Design the left half of the robot's floating base cover, 30 a year, with no money for tools. Datum: the floor under the pole; seen from ahead, x right, y rearward, z up.

- It ends at x = −27.5, beside centre strips. Their 3 mm tabs reach under it, with M3 holes at x = −35: y = −86 and 47 (top face z = 140), y = ±175 (z = 80).
- Two rubber mounts with M3 threads carry it at (−131, ±38), top z = 80. It shifts 4.75 mm on them.
- Two switch levers, at 45° to the axes, rest against it 149 mm from the pole, z = 67 to 73. Free, they reach out to 151.6 mm.
- Two downward sensors hang at (−47, ±192), z = 38, on screws 20 mm apart. Their 11 × 14 mm bodies rise 5.5 mm above that.
- A 6 mm upright plate stands at y = 27 to 33. From x = −29 to −95.5 it reaches down to z = 132, with screws at x = −45 and −78, z = 139.
- The deck's top is at z = 67. People lean on the cover.

It must pass 13 mm sills and turn within 275 mm of the pole.

Thirty a year without tools, and many fixings inside one shell, point to sintered PA12, painted white. The wall is 3 mm, and everything that holds a neighbour grows from it.

Four 9 mm bosses meet the strips' tabs, with 4 mm holes for melted-in M3 inserts. Two more bosses sit on the rubber mounts, and their screws go in from above. A pocket takes the upright plate, with a rib behind it for two inserts.

Opposite each switch lever is a pad with a sloped foot, which pushes the lever in as the cover is lowered. Two feet end 2 mm above the deck and land there when someone leans on the cover.

Rolls of 72 mm and balls of 86 mm diameter meet obstacles ahead and behind, and the rolls hold the sensors. The rim is 24 mm above the floor, and its edge is cut back to a 2 mm land where the rolls would leave it feather-thin.

The part in build123d (millimetres):

```python
"""Left cover."""

import functools
import math
from build123d import *

UP = (Align.CENTER, Align.CENTER, Align.MIN)
DOWN = (Align.CENTER, Align.CENTER, Align.MAX)
SIDES = (1, -1)
CLEAR = {2: 2.4, 3: 3.4, 4: 4.5, 5: 5.5}
PILOT = {2.2: 1.7, 2.5: 2, 2.9: 2.3}  # for thread-forming screws
INSERT_D = 4
INSERT_DEPTH = 6


def polar(r, angle):
    return r * math.cos(math.radians(angle)), r * math.sin(math.radians(angle))


WALL, RIM_Z, RIM_LAND = 3, 24, 2
BODY_R, SHELF_Z, SHELF_EDGE_Z, SHELF_R, SHELF_ROUND = 177, 90, 80, 110, 12
DOME_Z, DOME_TOP_R, DOME_FOOT_R, DOME_FOOT_Z, DOME_ARC, DOME_ROUND = 150, 102, 169, 70, 140, 20
FLANK_X, FLANK_Z, FLANK_ANGLE, FLANK_ROUND = 124, 60, 80, 12
ROLL_R, ROLL_Y, ROLL_Z = 36, 173, 55
BALL_R, BALL_X, BALL_Y = 43, 132, 129
ROLL_ARC = (BALL_X ** 2 + (ROLL_Y - BALL_Y) ** 2) / (2 * (ROLL_Y - BALL_Y))  # through both balls
BALL_BLEND, ROLL_BLEND, DOME_BLEND = 15, 5, 4
SEAM_X = 27.5
MOUNT_X, MOUNT_Y, MOUNT_HOLE = 131, 38, 8.5
MOUNT_H = 13
MOUNT_FLOOR = 3
FOOT_X, FOOT_Y, FOOT_GAP = 33, 146, 2  # the cover lands on the deck when it is leant on
PLATE_W, PLATE_H, PLATE_T, PLATE_Y = 95, 83, 6, 27
PLATE_TONGUE, PLATE_SCREW_X, PLATE_SCREW_Z = 19, (45, 78), 139
PANE_Y = -175
TAB_X = 35
TAB_T = 3
TRAY_Z, ROOF_TAB_Z = 77, 137
FRONT_TABS = [(-86, ROOF_TAB_Z), (PANE_Y, TRAY_Z)]
REAR_TABS = [(47, ROOF_TAB_Z), (-PANE_Y, TRAY_Z)]
SHEET, CHASSIS_T = 3, 4
CHASSIS_Z = 16
CHASSIS_TOP = CHASSIS_Z + CHASSIS_T
SPACER_L = 44
DECK_Z = CHASSIS_TOP + SPACER_L
DECK_TOP = DECK_Z + SHEET
BUMP_R = 138
BUMP_ANGLES = (-45, -135, 45, 135)
BUMP_REACH = 11
CLIFF_HOLES = 20
CLIFF_BODY = (11, 14, 8)
ROLL_CLIFF_OUT, ROLL_CLIFF_ANGLE, ROLL_CLIFF_Z = 24, 11, 38  # beyond the roll's middle line, along it, and the shelf's underside
ROLL_CLIFF_SHELF, ROLL_CLIFF_WINDOW = (18, 32, 7), (12, 28)
ROLL_CLIFFS = [Pos(0, end * (ROLL_Y - ROLL_ARC), ROLL_CLIFF_Z) * Rot(0, 0, end * (90 - s * ROLL_CLIFF_ANGLE)) * Pos(ROLL_ARC + ROLL_CLIFF_OUT, 0) for s in SIDES for end in (-1, 1)]  # right, then left


def across(r, angle, spacing):
    """Two holes square to the radius at that angle."""
    (x, y), (dx, dy) = polar(r, angle), polar(spacing / 2, angle + 90)
    return [(x + s * dx, y + s * dy) for s in SIDES]


def outline(points):
    """A closed outline; a third number rounds that corner."""
    with BuildSketch() as sketch:
        with BuildLine():
            Polyline([p[:2] for p in points], close=True)
        make_face()
        for p in points:
            if len(p) > 2:
                fillet(sketch.vertices().sort_by_distance(p[:2])[0], p[2])
    return sketch.sketch if sketch.face().normal_at().Z > 0 else Sketch([-sketch.face()])


def toward(origin, way):
    """A place whose z points that way."""
    return Plane(origin, z_dir=way).location


def land(room, face, width):
    """Where a hollow runs out flat through a face, this cuts the feather edge back to a land of that width. The face's z points into the piece."""
    with BuildPart() as cut:
        extrude(room.intersect(Face(face.offset(width))).faces(), 2 * width, dir=-face.z_dir)
    return cut.part


def dome(inset):
    with BuildPart() as part:
        top, foot = (DOME_TOP_R - inset / 5, DOME_Z - inset), (DOME_FOOT_R - 1.1 * inset, DOME_FOOT_Z - inset)
        with BuildSketch(Plane.YZ) as sketch:
            with BuildLine():
                Polyline(foot, (0, foot[1]), (0, top[1]), top)
                RadiusArc(top, foot, DOME_ARC - inset)
            make_face()
            fillet(sketch.vertices().sort_by_distance(top)[0], DOME_ROUND - inset)
        revolve(axis=Axis.Z)
        with BuildSketch(Plane.XZ):
            with Locations((0, FLANK_Z)):
                Trapezoid(2 * (FLANK_X - inset), DOME_Z, FLANK_ANGLE, align=(Align.CENTER, Align.MIN))
        extrude(amount=BODY_R, both=True, mode=Mode.INTERSECT)
        fillet(part.edges().filter_by(GeomType.BSPLINE), FLANK_ROUND - inset)
    return part.part


def bumper(inset):
    with BuildPart() as part:
        ends = [(s * BALL_X, -BALL_Y, ROLL_Z) for s in (-1, 1)]
        with BuildLine() as path:
            ThreePointArc(ends[0], (0, -ROLL_Y, ROLL_Z), ends[1])
        with BuildSketch(Plane(path.line @ 0, x_dir=(0, 0, -1), z_dir=path.line % 0)):
            Circle(ROLL_R - inset)
        sweep()
        with Locations(ends):
            Sphere(BALL_R - inset)
        if not inset:
            fillet(part.edges(Select.NEW), BALL_BLEND)
    return part.part


@functools.cache
def skin(inset=0):
    """The base's outer body, or the room that lies so far inside it."""
    with BuildPart() as part:
        edge = (BODY_R - inset, SHELF_EDGE_Z - inset, SHELF_ROUND - inset)
        revolve(Plane.YZ * outline([(0, 0), (edge[0], 0), edge, (SHELF_R, SHELF_Z - inset), (0, SHELF_Z - inset)]), Axis.Z)
        add(dome(inset))
        if not inset:
            fillet(part.edges(Select.NEW), DOME_BLEND)
        front = bumper(inset)
        add([front, Rot(0, 0, 180) * front])
        if not inset:
            fillet(part.edges(Select.NEW), ROLL_BLEND)
        split(bisect_by=Plane.XY.offset(RIM_Z - inset))
    return part.part


@functools.cache
def shell():
    with BuildPart() as part:
        add(skin())
        add(skin(WALL), mode=Mode.SUBTRACT)
        add(land(skin(WALL), Plane.XY.offset(RIM_Z), RIM_LAND), mode=Mode.SUBTRACT)  # under the rolls and balls
    return part.part


@functools.cache
def make_right_cover():
    tabs = [(TAB_X, y, z + TAB_T) for y, z in FRONT_TABS + REAR_TABS]
    mounts = [(MOUNT_X, s * MOUNT_Y, DECK_TOP + MOUNT_H) for s in SIDES]
    r, z = BUMP_R + BUMP_REACH, DECK_Z - 1
    pad = outline([(r, z), (r + 3.5, z - 5), (r + 10, z - 5), (r + 10, z + 55), (r, z + 55)])  # its ramp pushes the lever in as the cover goes on
    with BuildPart() as cover:
        # Bosses for strips and mounts, the plate's rib, feet, the bumper switches' pads and the cliff sensors' shelves grow from the wall
        with Locations(tabs):
            Cylinder(4.5, 20, align=UP)
        with Locations(mounts):
            Cylinder(7, 20, align=UP)
        with Locations((sum(PLATE_SCREW_X) / 2, PLATE_Y + PLATE_T, PLATE_SCREW_Z - 6)):
            Box(PLATE_SCREW_X[1] - PLATE_SCREW_X[0] + 12, 8, 20, align=(Align.CENTER, Align.MIN, Align.MIN))
        with Locations([(FOOT_X, s * FOOT_Y, DECK_TOP + FOOT_GAP) for s in SIDES]):
            Cylinder(4, 60, align=UP)
        for a in BUMP_ANGLES[::2]:
            extrude(Rot(0, 0, a) * (Plane.XZ * pad), 8, both=True)
        with Locations(ROLL_CLIFFS[:2]):
            Box(*ROLL_CLIFF_SHELF, align=UP)
        add(skin(WALL / 2), mode=Mode.INTERSECT)
        add(shell())
        split(bisect_by=Plane.YZ.offset(SEAM_X))
        with Locations((0, PLATE_Y - 1.5, DOME_Z - PLATE_TONGUE)):
            Box(PLATE_W + 2, PLATE_T + 1.5, PLATE_H, align=Align.MIN, mode=Mode.SUBTRACT)
        with Locations(tabs):
            Cylinder(INSERT_D / 2, INSERT_DEPTH, align=UP, mode=Mode.SUBTRACT)
        with Locations([toward((x, PLATE_Y + PLATE_T, PLATE_SCREW_Z), (0, 1, 0)) for x in PLATE_SCREW_X]):
            Cylinder(INSERT_D / 2, 8, align=UP, mode=Mode.SUBTRACT)
        with Locations(mounts):
            Cylinder(CLEAR[3] / 2, 20, align=UP, mode=Mode.SUBTRACT)
            with Locations((0, 0, MOUNT_FLOOR)):
                Cylinder(MOUNT_HOLE / 2, 20, align=UP, mode=Mode.SUBTRACT)
        with Locations(ROLL_CLIFFS[:2]):  # a cliff sensor goes in from below, and looks down through the same window
            Box(*ROLL_CLIFF_WINDOW, ROLL_CLIFF_Z, align=DOWN, mode=Mode.SUBTRACT)
            Box(*ROLL_CLIFF_WINDOW, ROLL_CLIFF_Z, align=(Align.MIN, Align.CENTER, Align.MAX), mode=Mode.SUBTRACT)  # its upper edge is level with the shelf
            Box(ROLL_CLIFF_WINDOW[0], CLIFF_BODY[1] + 1, ROLL_CLIFF_SHELF[2], align=UP, mode=Mode.SUBTRACT)
            with Locations(across(0, 0, CLIFF_HOLES)):
                Cylinder(PILOT[2.2] / 2, ROLL_CLIFF_SHELF[2], align=UP, mode=Mode.SUBTRACT)
    return cover.part


with BuildPart() as cover:
    add(make_right_cover())
    mirror(about=Plane.YZ, mode=Mode.REPLACE)

result = cover.part
```
